When a slope mower's deck strikes a stump, the frame must push the deck without bending its slender guide rods. Two upright blades on the deck slide past the frame's front cross member, and this part catches one of them from behind.

- Blade: 9.53 mm thick and 55 mm deep fore and aft. Its front edge stands 1 mm behind the cross member's flat rear face, which stops it forwards.
- The blade travels 130 mm vertically. It has its full depth at every deck height only between 308 and 323 mm above the ground.
- Rearward push: 3430 N, which either part may have to take alone.
- The guide rods steer the deck sideways, so the blade must not rub: at least 2 mm each side.
- The part is welded to the cross member, a tube of 3 mm wall whose rear face is flat from 313 to 371 mm above the ground. 600 a year.

The blade allows 15 mm of height, and the member's flat face only the upper 10 mm of that, which suits a flat plate lying level. I cut it by laser from 9.53 mm S235 and set it between 313 and 323 mm.

It is a U, 48 mm wide and 77 mm long, with its open end welded to the cross member. The member itself closes the slot, so no fourth side is needed. The slot is 57 mm deep, which leaves the 55 mm blade 1 mm at each end. Its 15.5 mm width leaves 3 mm on each side.

The closing bar is 20 mm deep. With the whole 3430 N at mid-span over 15.5 mm it sees 13.3 N·m, or 21 MPa. The two arms, 16.2 mm wide each, carry the push in tension at 11 MPa. The slot's inner corners have a 2 mm radius, and the outer corners are rounded to 12 mm.

The model, in FreeCAD:

```python
"""Thrust fork. y = 0 is the cross member's rear face, +y points rearward; z = 0 is the plate's underside, 313 mm above the ground."""

import FreeCAD as App
import Part
from FreeCAD import Vector

THICK = 9.53
THRUST_W = 55
THRUST_PLAY, THRUST_FORK = (3, 1), (48, 77)  # across and along


def upright_edges(shape, y):
    """The plate's upright edges at y."""
    return [e for e in shape.Edges
            if abs(e.CenterOfMass.y - y) < 0.01 and abs(e.CenterOfMass.z - THICK / 2) < 0.01]


(w, long), x, y = THRUST_FORK, THICK / 2 + THRUST_PLAY[0], THRUST_W + 2 * THRUST_PLAY[1]
fork = Part.makeBox(w, long, THICK, Vector(-w / 2, 0, 0))
fork = fork.cut(Part.makeBox(2 * x, y, THICK, Vector(-x, 0, 0)))
fork = fork.makeFillet(12, upright_edges(fork, long))
fork = fork.makeFillet(2, upright_edges(fork, y))

result = fork
Part.show(result)
```
